At the air end of each electrical feedthrough of a vacuum chamber, a 2.4 mm metal pin leaves a ceramic tube of 7.2 mm outside and 3 mm bore; this part closes the gap between them and holds the pin centred. From the tube's end as datum, a current pin stands 13.3 mm out and needs its last 9 mm bare for a push-on contact, an insulating cover lies 5 mm out, and a metal sleeve at up to 3 kV from the pin ends 13 mm back along the ceramic. Make 325 a year, vacuum-tight under 1 bar and through bakes at 200 °C, with no rubber or plastic in the joints.

The cap must join metal to ceramic for good, so it is brazed to both, and it is turned from oxygen-free copper. Copper shrinks more than alumina as the furnace cools, by about 7.3 x 10e-6 x 750 = 0.05 mm on the diameter. The skirt is soft and only 0.8 mm thick, so it yields round the ceramic instead of cracking it.

The skirt's bore is 7.3 mm and the pin hole 2.5 mm, which gives each joint a braze gap of 0.05 mm a side. Both are cut in one holding, so the pin stands true in the tube. The skirt reaches back 3 mm and leaves 10 mm of bare ceramic before the sleeve.

The roof is 1.5 mm thick, and a 5 mm nose adds 2.5 mm. The pin thus gets 4 mm of braze length, keeps 9.3 mm bare, and the cap stays 1 mm under the cover.

CAD program (FreeCAD, mm):

```python
"""Pin cap. z = 0 lies on the insulator's end. It leaves 9 of the pin bare for a push-on contact."""

import FreeCAD as App
import Part
from FreeCAD import Vector

EDGE = 0.5
PIN_D = 2.4
BRAZE_PLAY = 0.1
INSULATOR_D = 7.2
CAP_D, CAP_SKIRT, CAP_ROOF, CAP_NOSE_D, CAP_NOSE_L = 8.9, 3, 1.5, 5, 2.5


def profile(*corners):
    """Half section of a turned piece, from (diameter, z) corners."""
    points = [Vector(d / 2, 0, z) for d, z in corners]
    return Part.Face(Part.makePolygon(points + points[:1]))


skirt, bore = INSULATOR_D + BRAZE_PLAY, PIN_D + BRAZE_PLAY
section = profile((skirt, -CAP_SKIRT), (CAP_D, -CAP_SKIRT), (CAP_D, CAP_ROOF - EDGE), (CAP_D - 2 * EDGE, CAP_ROOF),
                  (CAP_NOSE_D, CAP_ROOF), (CAP_NOSE_D, CAP_ROOF + CAP_NOSE_L),
                  (bore, CAP_ROOF + CAP_NOSE_L), (bore, 0), (skirt, 0))
part = section.revolve(Vector(0, 0, 0), Vector(0, 0, 1), 360)

result = part
Part.show(result)
```
